The face of a toy robot is a dark window with a lamp glowing behind it. Design that window; 200,000 a year.

Datum: the lowest point of the helmet's opening, on the middle plane. Depths run forward from the helmet's seam plane.
- Half of the opening, as (x, height): (0, 0), (11.5, 1.7), (12.3, 6.2), (14.7, 10.7), (14.7, 15.2), (0, 15.2). The lower edge is an arc.
- The helmet is nearly elliptical in plan: 16.5 mm half width and 18 mm deep at height 0; 18 and 19.5 mm at heights 7.7 to 14.7. Its wall is 1.8 mm thick, in ABS.
- The helmet's rear half has a stop on each side, on the seam plane, from x = 10.5 to 16 and height 7.7 to 8.9.
- The lamp's tip is 6.6 mm deep at height 7.7.
- It must stay in when pulled or pushed with 70 N, and survive a 1 m drop.

The visor must let light out, hide what lies behind it and take knocks. Smoked polycarbonate does all three, and injection moulding in a polished mould gives the doubly curved face.

The lens follows the helmet's curve 0.4 mm below its surface, so the helmet's edge takes the scratches. It is about 3.2 mm thick and fills the opening with a narrow gap.

Nothing needs cement. A 1.4 mm flange reaches behind the helmet's wall above and below the opening, so a pull can't draw the lens out forward. Two tabs run back from the lens to 0.1 mm short of the stops, and closing the helmet traps it. A 70 N push rests on two contacts of about 1.3 × 1.2 mm: 70/3.12 = 22.4 MPa, which both plastics bear.

The inside is open toward the back, so it clears the lamp and leaves the core straight.

The part in build123d (millimetres):

```python
"""Visor. The brief's height 0 is z = 178.3 here; the helmet's seam plane is y = 0, and forward is -y."""

import math
from functools import cache
from build123d import *

WALL = 1.8
DRAFT, SHELL_DRAFT, END_DRAFT = 0.6, 1.5, 1.0
PLAY = 0.2
HELMET = ((173.5, -14.5, 14.5, 16, 11, 2.1, 2.2), (178, -16.5, 16.5, 18, 15, 2.1, 2.2), (186, -18, 18, 19.5, 17.5, 2.1, 2.2), (193, -18, 18, 19.5, 18, 2.1, 2.2), (199, -16.5, 16.5, 17.5, 16.5, 2.1, 2.1),
          (204, -13, 13, 12.5, 13, 2, 2), (207, -8, 8, 7, 8, 2, 2), (208, -2.5, 2.5, 2.5, 2.5, 2, 2))
VISOR = ((0, 193.3), (14.7, 193.5), (14.7, 189), (12.3, 184.5), (11.5, 180), (0, 178.3))  # x, z
VISOR_BACK = 7.5
LAMP_Z = 186
CUT = Mode.SUBTRACT
SIDES = (1, -1)


def sin(degrees):
    return math.sin(math.radians(degrees))


def cos(degrees):
    return math.cos(math.radians(degrees))


def tan(degrees):
    return math.tan(math.radians(degrees))


def mirrored(points):
    """A whole outline from its half on the +u side."""
    return [*points, *((-p[0], *p[1:]) for p in reversed(points) if p[0])]


def faired(rows, fine=16):
    """Many rows on curves that pass through the given ones and never overshoot them."""
    steps = [math.hypot(b[0] - a[0], max(abs(v - u) for u, v in zip(a[1:4], b[1:4]))) for a, b in zip(rows, rows[1:])]
    rates = [[(v - u) / h for u, v in zip(a, b)] for a, b, h in zip(rows, rows[1:], steps)]
    slopes = [rates[0], *([2 * p * q / (p + q) if p * q > 0 else 0 for p, q in zip(a, b)] for a, b in zip(rates, rates[1:])), rates[-1]]
    return [[(1 + 2 * t) * (1 - t) ** 2 * a + t * (1 - t) ** 2 * h * p + t * t * (3 - 2 * t) * b + t * t * (t - 1) * h * q for a, b, p, q in zip(rows[k], rows[k + 1], slopes[k], slopes[k + 1])]
            for k, h in enumerate(steps) for t in (i / fine for i in range(fine))] + [list(rows[-1])]


def between(rows, value, column=0):
    """The row at which that column has the value."""
    a, b = next(((a, b) for a, b in zip(rows, rows[1:]) if value <= b[column]), rows[-2:])
    t = min(max((value - a[column]) / (b[column] - a[column]), 0), 1)
    return [u + t * (v - u) for u, v in zip(a, b)]


def inset(rows, wall, shut):
    """The rows of the surface that lies one wall inside (outside, if negative). An end that isn't shut runs on, so that it stays open."""
    first, last = (rows[0][0] + (wall if shut[0] else -1), rows[-1][0] - (wall if shut[1] else -1))
    out, pick = [], min if wall > 0 else max
    for k in range(161):
        x = first + (last - first) * (1 - cos(k * 180 / 160)) / 2
        ball = [(between(rows, x + wall * cos(a)), wall * sin(a)) for a in range(0, 181, 10)]
        y0, y1, high = (way * pick(way * r[i] - gap for r, gap in ball) for i, way in ((1, -1), (2, 1), (3, 1)))
        out.append([x, y0, y1, max(high, 0.4), between(rows, x)[4]])
    return out


def section(x, y0, y1, high, n, side, past, tilt):
    """Half of a superellipse across X (n: 2 an ellipse, 5 nearly square), leaning in from the parting by the draft."""
    y, half, high = (y0 + y1) / 2, (y1 - y0) / 2, high + past
    lean, points = tan(SHELL_DRAFT) * high, []
    for k in range(17):
        c, s = cos(k * 180 / 16), abs(sin(k * 180 / 16))
        r = (abs(c) ** n + s ** n) ** (-1 / n)
        points.append(Vector(x + tilt * (high * s * r - past), y + (half - lean * s * r) * c * r, side * (high * s * r - past)))
    ways = [Vector(way * tilt * high, -lean, way * side * high) * (math.pi / 16) for way in (1, -1)]
    return Wire([Edge.make_spline(points, ways, parameters=list(range(17)), scale=False), Edge.make_line(points[-1], points[0])])


@cache
def skin(table, side, wall=0.0, shut=(True, True), count=22):
    """Half of a sculpted body along X, on one side of z = 0, through rows (x, y0, y1, below, above, n below, n above).
    With a wall: the room inside it, which reaches past the parting. With a negative wall: the level of a raised panel."""
    rows = faired([(*r[:3], r[3 + (side > 0)], r[5 + (side > 0)]) for r in table])
    rows = inset(rows, wall, shut) if wall else rows
    run = 0
    for a, b in zip([rows[0], *rows], rows):
        run += math.hypot(b[0] - a[0], max(abs(v - u) for u, v in zip(a[1:4], b[1:4])))
        b.append(run)
    picked = [between(rows, run * k / (count - 1), 5) for k in range(count)]
    middle, reach = (rows[0][0] + rows[-1][0]) / 2, (rows[-1][0] - rows[0][0]) / 2
    return Solid.make_loft([section(*r[:5], side, 0.3 * (wall > 0), tan(END_DRAFT) * (middle - r[0]) / reach) for r in picked])


def outline(points):
    """A face through points (u, v); (u, v, r) rounds that corner, and (u, v, "arc") is a point on an arc between its neighbours."""
    with BuildSketch() as face:
        with BuildLine():
            for a, b, c in zip(points, [*points[1:], points[0]], [*points[2:], *points[:2]]):
                if b[2:] == ("arc",):
                    ThreePointArc(a[:2], b[:2], c[:2])
                elif a[2:] != ("arc",):
                    Line(a[:2], b[:2])
        make_face()
        for u, v, *round_ in points:
            if round_ and round_[0] != "arc":
                fillet(face.vertices().sort_by_distance((u, v, 0))[0], round_[0])
    flat = face.face()
    return flat if flat.normal_at().Z > 0 else -flat


def prism(plane, points, start, end, draft=DRAFT):
    """An outline (or a face), drawn at the height start over the plane and extruded to end; it narrows on the way by the draft."""
    face = points if isinstance(points, Face) else outline(points)
    face = plane.offset(start) * (face if end > start else -face)
    way = plane.z_dir * (end - start)
    if not draft:
        return Solid.extrude(face, way)
    top = face.outer_wire().offset_2d(-way.length * tan(draft), kind=Kind.INTERSECTION)
    return Solid.make_loft([face.outer_wire(), Pos(way) * top], ruled=True)


def rect(u0, u1, v0, v1, r=0):
    return [(u, v, r) if r else (u, v) for u, v in ((u0, v0), (u1, v0), (u1, v1), (u0, v1))]


def within(shape, *tools):
    """What the tools have in common with the shape."""
    return [solid for tool in tools if (common := shape & tool) for solid in common.solids()]


FRONT = Plane.XZ  # (x, z); heights run forward
UPRIGHT = Plane((0, 0, 0), x_dir=(0, 0, 1), z_dir=(0, 1, 0))  # a skin along z that parts front from back


def visor_outline(grow=0.0):
    _, *edge, bottom = [(x + grow * (x > 0), z + (grow if z > 190 else -grow if z < 181 else 0)) for x, z in VISOR]
    return [*edge, (*bottom, "arc"), *((-x, z) for x, z in reversed(edge))]


@cache
def make_visor():
    """Smoked lens; its flange lies behind the window, and the helmet's back holds it there by two tabs."""
    with BuildPart() as part:
        add(within(UPRIGHT * skin(HELMET, -1, 0.4), prism(FRONT, visor_outline(-PLAY), VISOR_BACK, 24)))
        add(within(UPRIGHT * skin(HELMET, -1, WALL + 0.4), prism(FRONT, mirrored([(10, VISOR[0][1] + 2), (12.6, VISOR[0][1] - 1), (12.6, 186), (9, VISOR[-1][1] - 1)]), 2, 24)))
        tabs = [prism(FRONT, rect(*sorted((s * 11, s * 12.3)), LAMP_Z - 1.5, LAMP_Z + 3), 0.1, 20, -DRAFT) for s in SIDES]
        add(UPRIGHT * skin(HELMET, -1, WALL + 1.8), mode=CUT)
        add(within(UPRIGHT * skin(HELMET, -1, WALL + 1.1), *tabs))
    return part.part


result = make_visor()
```
